A strapped battery must not slide on a quadcopter's smooth top plate, nor sit on the screw heads. Design the layer between them.

- Coordinates from the body's centre, x right, y forward. The plate is 30.6 mm wide from y −19 to 8, and 29.6 mm at y −50.
- Screw heads, 5.7 mm wide and 1.65 mm high, stand at (±14.3, ±26.5) and (±9.4, −74).
- A camera mount begins at y 35.
- The battery weighs 7 N and has a soft wrapper. The strap pulls it down near y −5.
- The layer stays on the plate when batteries are changed, many times a day, outdoors.
- 500 a year, with no press tools.

Rubber gives the grip and spares the wrapper. EPDM stands sun and rain. It comes as 3 mm sheet with adhesive backing, so it stays on the plate, and a laser cuts it without a press tool.

At 3 mm the battery rides 1.35 mm above the screw heads, less what the rubber gives under the strap. The pad runs from about y −66 to 16, so it stops short of the front and tail screws and of the camera mount. Only the pair at y −26.5 falls within its length. There a notch on each side cuts in to x = 11, which leaves 0.45 mm to the heads.

The widest parts are 30.4 mm across, just inside the plate's edge. The ends taper to rounded points.

Five openings pass through the pad: one in the middle, two windows and two slots 2.6 mm wide.

CAD program (CadQuery, mm):

```python
"""Battery pad."""

import cadquery as cq

PAD_T = 3
BATTERY_CORNERS = [(0, -68.5, 4), (14.8, -47.5, 4), (15.2, -32, 1), (11, -29.5, 2.5), (11, -24, 2.5), (15.2, -21.5, 1), (15.2, -1.5, 4), (5, 14, 4), (0, 17, 3)]
BATTERY_WINDOW = [(4, -13, 1), (7, -17.5, 1.5), (10, -17, 1.5), (10, -4, 4), (4, 7, 0.7)]
BATTERY_CENTRE = [(-3.6, -54, 1), (3.6, -54, 1), (3.6, -28, 1), (-3.6, -20.5, 0.7)]
BATTERY_SLOT_AT, BATTERY_SLOT_L, BATTERY_SLOT_W = (8.5, -41.3), 16.5, 2.6


def outline(corners):
    """A polygon whose corners (x, y, radius) are rounded."""
    points = [c[:2] for c in corners]
    shape = cq.Sketch().polygon(points + points[:1])
    for x, y, radius in corners:
        shape.vertices(cq.selectors.NearestToPointSelector((x, y, 0))).fillet(radius).reset()
    return shape


def mirrored(corners):
    return [(-x, *rest) for x, *rest in corners]


def symmetric(half):
    """The whole outline from its right half."""
    return outline(half + mirrored([c for c in reversed(half) if c[0]]))


def pair(point):
    return [point, *mirrored([point])]


window = cq.Workplane("XY").placeSketch(outline(BATTERY_WINDOW)).extrude(PAD_T)
centre = cq.Workplane("XY").placeSketch(outline(BATTERY_CENTRE)).extrude(PAD_T)
slots = (
    cq.Workplane("XY")
    .pushPoints(pair(BATTERY_SLOT_AT))
    .slot2D(BATTERY_SLOT_L, BATTERY_SLOT_W, 90)
    .extrude(PAD_T)
)

pad = (
    cq.Workplane("XY")
    .placeSketch(symmetric(BATTERY_CORNERS))
    .extrude(PAD_T)
    .cut(window)
    .cut(window.mirror("YZ"))
    .cut(centre)
    .cut(slots)
)

result = pad
```
